Stretch film 500 mm wide runs over upright guide rollers on a carriage that is lifted at every cycle, so mass counts. Each roller turns in two ball bearings of 12 x 24 x 6 mm. The lower one is fixed in the floor plate. The upper one sits tight on the roller and floats in a head plate, whose underside is nominally 582.8 mm above the lower bearing's inner face but may stand 2 mm high or low. The film runs from 19 to 519 mm above that same face. It pulls up to 150 N, so a roller can see 300 N, and it moves at up to 74 m/min. Dust and film tack are normal. The need is 400 a year.

At 74 m/min the film must start and turn the roller by itself, and the lift carries its weight. Aluminium 6061-T6 keeps it to about 0.8 kg; steel would be 2.3 kg. It is turned from 25.4 mm bar in one piece, with a 12 mm journal 6 mm long at each end.

Under 300 N spread along it, the solid bar bends 5 × 300 × 589³ / (384 × 69,000 × 20,400) = 0.6 mm, which the film does not notice.

Next to each journal a 15 mm shoulder bears on the inner ring only, so the full diameter cannot rub on the outer ring. This step is 1 mm long at the bottom and 3 mm at the top, where a head plate that sits 2 mm low still clears the body.

The part in CadQuery (millimetres):

```python
"""Film idler."""

import cadquery as cq

THICK = 6.35
CHAMFER = 0.5  # lead-in of bores and shaft ends
F6901 = (12, 24, 6)
F6901_FLANGE = (26.5, 1.5)
BASE_Z = 55
HEAD_Z = 652
BASE_TOP = BASE_Z + THICK
HEAD_UNDER = HEAD_Z - THICK
END_FLOAT = 2
FILM_IDLER_D = 25.4
FILM_STEP_D = 15
FILM_STEP = 1


def round_bar(d, z0, z1):
    return cq.Workplane("XY", origin=(0, 0, z0)).circle(d / 2).extrude(z1 - z0)


JOURNAL_Z = BASE_TOP + F6901_FLANGE[1], HEAD_UNDER  # the shafts' shoulders: the flanged bearings in the base locate them, the plain ones float in the head

span = JOURNAL_Z[1] - JOURNAL_Z[0]
idler = (
    round_bar(F6901[0], -F6901[2], span + F6901[2])  # bearings F6901 and 6901
    .union(round_bar(FILM_STEP_D, 0, span))
    .union(round_bar(FILM_IDLER_D, FILM_STEP, span - FILM_STEP - END_FLOAT))
    .faces("<Z or >Z")
    .edges()
    .chamfer(CHAMFER)
)

result = idler
```
